- Base of a camera mast on a vehicle's payload plate.
- Above: an aluminium box column, 80 × 80 × 4 mm, welded on at the centre.
- Below: a 10 mm aluminium plate with M8 threads at the corners of a 120 mm square round the mast's axis. The plate ends 80 mm in front of that axis.
- Load: someone pulls on the camera head with 300 N, 680 mm above the payload plate. The mast's own weight is small beside that.
- The mast must come off with a spanner from above.
- Rain, hose water and steady vibration.
- One per vehicle, 30 a year.

The pull makes 300 × 0.68 = 204 N m. Two bolts on one side hold it over 120 mm with 1.7 kN between them. They stand 20 mm outside the column's wall, so the foot bends with 34 N m across its 150 mm width: 14 MPa at 10 mm thickness. Welding softens 6061-T6 to a yield of roughly 100 MPa, which still leaves plenty. The alloy matches the column for welding.

A square of 150 mm puts 15 mm of metal outside each bolt and stops 5 mm short of the payload plate's edge. With 10 mm in the foot, an M8 × 20 bolt fills the full 10 mm of thread below. The holes are 9 mm, and 20 mm from the column's wall leaves room for the weld and a spanner.

It is a flat piece, so it is laser-cut with 10 mm corners, drilled in a jig and tumbled. The column is welded on before painting.

The model, in CadQuery:

```python
"""Mast foot."""

import cadquery as cq

CLEAR = {3: 3.4, 4: 4.5, 5: 5.5, 6: 6.6, 8: 9, 10: 11, 12: 13.5, 14: 15.5, 16: 17.5, 20: 22}  # ISO 273
FOOT = 150
FOOT_T = 10
FOOT_BOLTS = 120

foot = (
    cq.Workplane("XY")
    .box(FOOT, FOOT, FOOT_T, centered=(True, True, False))
    .edges("|Z")
    .fillet(10)
    .faces(">Z")
    .workplane(origin=(0, 0, FOOT_T))
    .rarray(FOOT_BOLTS, FOOT_BOLTS, 2, 2)
    .hole(CLEAR[8])
)

result = foot
```
